Every pivot of a hand clamp is the same joint: two outer plates of 2 mm, with a 4.05 mm pack between them that must keep turning, under a light drag that keeps the opened clamp from falling shut. All holes are 5 mm. The pin has to sit fast in both outer plates, hold the stack together for good and leave the pack about 0.1 mm of play. The worst pivot carries 2.5 kN across the pin, in double shear. Assembly can reach both sides. The clamp uses four, which makes 800,000 a year, and works among dust and cutting oil.

The pin must grip at both ends and stay slim in the middle. A solid rivet would swell throughout and seize the pack, so I make it semi-tubular. It is cold headed from C10C, which is ductile enough to roll over, then zinc plated.

Under the 8 mm head a knurled neck of 5.08 mm presses into the first plate, with a short taper to lead it in. The shank is 4.9 mm through the pack and gives the 0.1 mm of play. The tail has a 3.7 mm bore. Setting swells it to fill the last plate's hole and curls its wall outward to 7.2 mm, standing 1 mm proud. The rivet goes in greased and its tail is rolled to a set force, so that the curl takes up the plates' tolerance and leaves the light drag.

The bore is only 1.4 mm deep within the stack, and its cone ends where the last plate begins. Both shear planes are therefore solid: 2,500 / (2 × 18.9) = 66 MPa.

The part in OpenSCAD (millimetres):

```openscad
// Rivet. As set: the tail's wall is curled outward until its rim bears on the plate.

$fn = 96;

T = 2;
SEAM = 0.05;         // room for the zinc in a stack that the rivets close
GAP = 2 * T + SEAM;  // between the outer plates, filled by the pack
STACK = GAP + 2 * T;
PIVOT_D = 5;
PIVOT_PLAY = 0.1;    // the pack alone has play; the rivet is fast in the outer plates
RIVET_D = PIVOT_D - PIVOT_PLAY;
NECK_D = PIVOT_D + 0.08;
NECK_LEAD = 0.3;
HEAD_D = 8;
HEAD_H = 1.8;
HEAD_CHAMFER = 1.2;
ROLL_D = 7.2;
ROLL_H = 1;
BORE_D = 3.7;
ROLL_WALL = 0.5;     // the wall thins as it is rolled out
BORE_DEPTH = 1.4;
BORE_CONE = 0.6;

head = HEAD_D / 2;
neck = NECK_D / 2;
shank = RIVET_D / 2;
hole = PIVOT_D / 2;
bore = BORE_D / 2;
roll = ROLL_D / 2;
floor_z = BORE_DEPTH - STACK;
curl = (roll - bore) / 2 - ROLL_H - STACK;

// Half circle that hangs below y, from x = a to x = b
function hanging_arc(a, b, y, n = $fn / 2) = [
    for (i = [0 : n])
        [(a + b) / 2 + (a - b) / 2 * cos(180 * i / n),
         y - abs(a - b) / 2 * sin(180 * i / n)]
];

module rivet() {
    rotate_extrude()
        polygon(concat(
            [
                [hole, floor_z],
                [shank, T - STACK],
                [shank, -T],
                [neck, NECK_LEAD - T],
                [neck, 0],
                [head, 0],
                [head, HEAD_H - HEAD_CHAMFER],
                [head - HEAD_CHAMFER, HEAD_H],
                [0, HEAD_H],
                [0, floor_z + BORE_CONE],
                [bore, floor_z]
            ],
            hanging_arc(bore, roll, curl),
            [
                [roll, -STACK],
                [roll - ROLL_WALL, -STACK]
            ],
            hanging_arc(roll - ROLL_WALL, hole, curl)
        ));
}

rivet();
```
